The neck joins the turning collar at a robot's elbow to the forearm, with motor leads running through it that twist by ±180° along its length. Measured from the collar's face, with angles from the horizontal, the collar is 148 mm across, has a spigot 99.9 mm across and 12 long, twelve M6 threads on 131 mm in pairs 8° either side of 30°, 90° and so on, and an 8 mm pin at radius 64, 0°; the forearm's face lies at 175 mm, with eight M8 threads on 72 mm from 22.5°, two 8 mm pin holes on 96 mm at 0° and 180°, and a 44 mm cable hole, and the forearm widens to 142 mm just beyond, so it blocks a straight driver to the M6 screws. Bending reaches 1150 N m and twist 216 N m; 300 are needed a year, for oily, dusty shops.

The neck hangs far out on the arm, so it should be light. It is round, so it is turned from 6061 bar, and it needs no pattern.

The middle is a tube, 112 mm outside and 100 inside. The bore centres on the collar's spigot and gives the leads room to twist. At 1150 N m the tube sees 1,150,000 / 50,270 = 23 MPa, far below what 6061-T6 bears.

The rear flange spreads to 148 mm for the M6 screws. Six pockets, one for each pair, let the screws and an angled driver in from the side. The pockets stop 8.2 mm outside the bore and leave the tube whole.

The front wall is 52 mm thick. Its eight M8 screws go in through the bore before the neck meets the collar. A 56 mm opening passes the leads. Reamed holes for pins at both ends keep forearm and collar in line.

CAD program (build123d, mm):

```python
"""Neck. z runs along its axis toward the forearm, and the collar's face lies at z = 297; x is horizontal, at 0 degrees."""

import math
from typing import NamedTuple
from build123d import *

CUT = Mode.SUBTRACT
COARSE = {3: 0.5, 4: 0.7, 5: 0.8, 6: 1, 8: 1.25, 10: 1.5, 12: 1.75, 16: 2}
CLEAR = {3: 3.4, 4: 4.5, 5: 5.5, 6: 6.6, 8: 9, 10: 11, 12: 13.5}
DRILL_POINT = 140
LEAD = 0.5  # lead-in chamfer of seats and spigots
WAYS = {"+X": (1, 0, 0), "-X": (-1, 0, 0), "+Y": (0, 1, 0), "-Y": (0, -1, 0), "+Z": (0, 0, 1), "-Z": (0, 0, -1)}


def facing(way, x=0, y=0, z=0):
    """A plane through (x, y, z) that looks along way; its own x is X, or Y where it looks along X."""
    return Plane((x, y, z), x_dir=(0, 1, 0) if way[1] == "X" else (1, 0, 0), z_dir=WAYS[way])


def polar(radius, angle):
    return radius * math.cos(math.radians(angle)), radius * math.sin(math.radians(angle))


def ring(circle, count, start=0):
    return [polar(circle / 2, start + 360 * k / count) for k in range(count)]


def rounded(corners):
    """The corner circles of a polygon of (u, v) or (u, v, radius); a hollow corner gets a negative radius."""
    if sum(a[0] * b[1] - a[1] * b[0] for a, b in zip(corners, corners[1:] + corners[:1])) < 0:
        corners = corners[::-1]
    circles = []
    for before, here, after in zip(corners[-1:] + corners, corners, corners[1:] + corners[:1]):
        a, b = ((Vector(*p[:2]) - Vector(*here[:2])).normalized() for p in (before, after))
        radius, sine = here[2] if len(here) > 2 else 0, b.cross(a).Z
        centre = Vector(*here[:2]) + (a + b) * (radius / abs(sine) if radius else 0)
        circles.append((centre.X, centre.Y, math.copysign(radius, sine)))
    return circles


def tangents(circles):
    """A string laid anticlockwise round the circles: where it meets, passes and leaves each one, and the radius."""
    pairs = zip(circles, circles[1:] + circles[:1])
    normals = [math.atan2(b[1] - a[1], b[0] - a[0]) - math.acos((a[2] - b[2]) / math.dist(a[:2], b[:2])) for a, b in pairs]
    arcs = []
    for (u, v, r), start, end in zip(circles, normals[-1:] + normals, normals):
        sweep = (end - start) % math.tau if r > 0 else -((start - end) % math.tau)
        arcs.append((*((u + r * math.cos(t), v + r * math.sin(t)) for t in (start, start + sweep / 2, end)), r))
    return arcs


def outline(circles, plane=Plane.XY):
    """The face inside a string round the circles."""
    arcs, edges = tangents(circles), []
    for (start, middle, end, radius), following in zip(arcs, arcs[1:] + arcs[:1]):
        edges += [Edge.make_three_point_arc(start, middle, end)] if radius else []
        edges.append(Edge.make_line(end, following[0]))
    return plane * Face(Wire(edges))


def turn(plane, corners, mode=Mode.ADD):
    """Revolves a profile of (radius, height) or (radius, height, fillet) about the plane's normal."""
    revolve(plane * outline(rounded(corners), Plane.XZ), Axis(plane.origin, plane.z_dir), mode=mode)


def prism(plane, circles, low, high, mode=Mode.ADD):
    extrude(outline(circles, plane.offset(low)), high - low, dir=plane.z_dir, mode=mode)


def seat(plane, d, depth):
    """Bores a seat with its lead-in."""
    turn(plane, [(0, 0), (d / 2 + LEAD, 0), (d / 2, -LEAD), (d / 2, -depth), (0, -depth)], CUT)


class Holes(NamedTuple):
    """Like holes in one face. kind: "clear" (through), "blind", "tap" (blind), "nut" (tapped through), "ream" (blind) or "fit" (reamed through)."""

    face: Plane
    spots: list
    d: float
    depth: float
    kind: str = "clear"
    sunk: tuple = (0, 0)  # counterbore: diameter, depth
    fine: float = 0

    @property
    def pitch(self):
        return self.fine or COARSE[self.d]

    @property
    def drill(self):
        if self.kind in ("ream", "fit"):
            return self.d - (0.2 if self.d <= 13 else 0.5)
        return self.d if self.kind in ("clear", "blind") else round(self.d - self.pitch + 0.01, 1)

    @property
    def through(self):
        return self.kind in ("clear", "nut", "fit")

    @property
    def drilled(self):
        """Depth of the drill's full diameter."""
        return self.depth + (3 * self.pitch if self.kind == "tap" else 2 if self.kind == "ream" else 0)

    def places(self, lift=0):
        return [self.face.location * Pos(u, v, lift - self.sunk[1]) for u, v in self.spots]

    def threads(self):
        ends = [(a.position, b.position) for a, b in zip(self.places(), self.places(self.sunk[1] - self.depth))]
        return [{"male": False, "d": self.d, "pitch": self.pitch, "from": tuple(a), "to": tuple(b)} for a, b in ends]


def drill(*patterns, above=0, point=DRILL_POINT):
    """Cuts the holes of the patterns; above clears what stands over their faces."""
    for holes in patterns:
        r, (wide, deep), core = holes.d / 2, holes.sunk, holes.drill / 2
        corners = [(0, above), (wide / 2, above), (wide / 2, -deep), (r, -deep)] if wide else [(0, above), (r, above)]
        corners.append((r, -holes.depth))
        corners += [(core, -holes.depth), (core, -holes.drilled)] if holes.drilled > holes.depth else []
        corners.append((0, -holes.drilled - (0 if holes.through or holes.drill > 25 else core / math.tan(math.radians(point / 2)))))
        cutter = Solid.revolve(outline(rounded(corners), Plane.XZ), 360, Axis.Z)
        add([cutter.moved(holes.face.location * Pos(u, v)) for u, v in holes.spots], mode=CUT)


DOWEL = (8, 20)


def dowel_hole(face, spot, size, kind="ream"):
    """It takes half of a dowel; a "blind" one is reamed to its end, in a jig."""
    return Holes(face, [spot], size[0], size[1] / 2 + (1 if kind == "ream" else 3), kind)


NOSE_D = 148
ROLL_BEARING = (80, 120, 16)
ROLL_BEARING_X = 253
TRACK_L = 16
COLLAR_X = (215, 297)
COLLAR_FLOOR = ROLL_BEARING_X + ROLL_BEARING[2] + TRACK_L
NECK_TUBE_D, NECK_END, NECK_END_D = 112, 472, 120
NECK_RIM, NECK_CONE, NECK_SEAT = 310, 332, 306  # ends of the flange's rim and cone, and the screws' seats
NECK_BORE = 100
NECK_FLOOR = 420
NECK_MOUTH = 56
SCALLOP_R, SCALLOP_SWEEP, SCALLOP_FLOOR = 25, 8, 59  # six pockets, each for two screws
SCALLOPS = [30 + 60 * k for k in range(6)]
NECK_SPOTS = [polar(65.5, angle + side * SCALLOP_SWEEP) for angle in SCALLOPS for side in (-1, 1)]
COLLAR_TAPS = Holes(facing("+Z", z=COLLAR_X[1]), NECK_SPOTS, 6, COLLAR_X[1] - COLLAR_FLOOR, "nut")
NECK_HOLES = Holes(facing("+Z", z=NECK_SEAT), NECK_SPOTS, CLEAR[6], NECK_SEAT - COLLAR_X[1])
COLLAR_DOWEL = Holes(COLLAR_TAPS.face, [(64, 0)], DOWEL[0], COLLAR_TAPS.depth, "fit")
NECK_COLLAR_DOWEL = dowel_hole(facing("-Z", z=COLLAR_X[1]), COLLAR_DOWEL.spots[0], DOWEL, "blind")
NECK_END_HOLES = Holes(facing("-Z", z=NECK_FLOOR), ring(72, 8, 22.5), CLEAR[8], NECK_END - NECK_FLOOR)
NECK_DOWELS = Holes(facing("+Z", z=NECK_END), ring(96, 2), DOWEL[0], 11, "ream")


def neck_profile():
    """The neck's outside, from its rear face to its front face."""
    face, outer = COLLAR_X[1], NOSE_D / 2
    return [(outer - LEAD, face), (outer, face + LEAD), (outer, NECK_RIM), (NECK_TUBE_D / 2, NECK_CONE, 12), (NECK_TUBE_D / 2, NECK_END - 14, 12), (NECK_END_D / 2, NECK_END - 4), (NECK_END_D / 2, NECK_END)]


def scallop_ends(angle):
    return [polar(SCALLOP_FLOOR + SCALLOP_R, angle + side * SCALLOP_SWEEP) for side in (-1, 1)]


rear = COLLAR_X[1]
with BuildPart() as neck:
    turn(Plane.XY, [(0, rear), *neck_profile(), (0, NECK_END)])
    seat(facing("-Z", z=rear), NECK_BORE, NECK_FLOOR - rear)
    seat(facing("+Z", z=NECK_END), NECK_MOUTH, NECK_END - NECK_FLOOR)
    for angle in SCALLOPS:
        prism(Plane.XY, [(*end, SCALLOP_R) for end in scallop_ends(angle)], NECK_SEAT, NECK_CONE + 2, CUT)
    drill(NECK_HOLES, NECK_END_HOLES, NECK_DOWELS, NECK_COLLAR_DOWEL)

result = neck.part
```
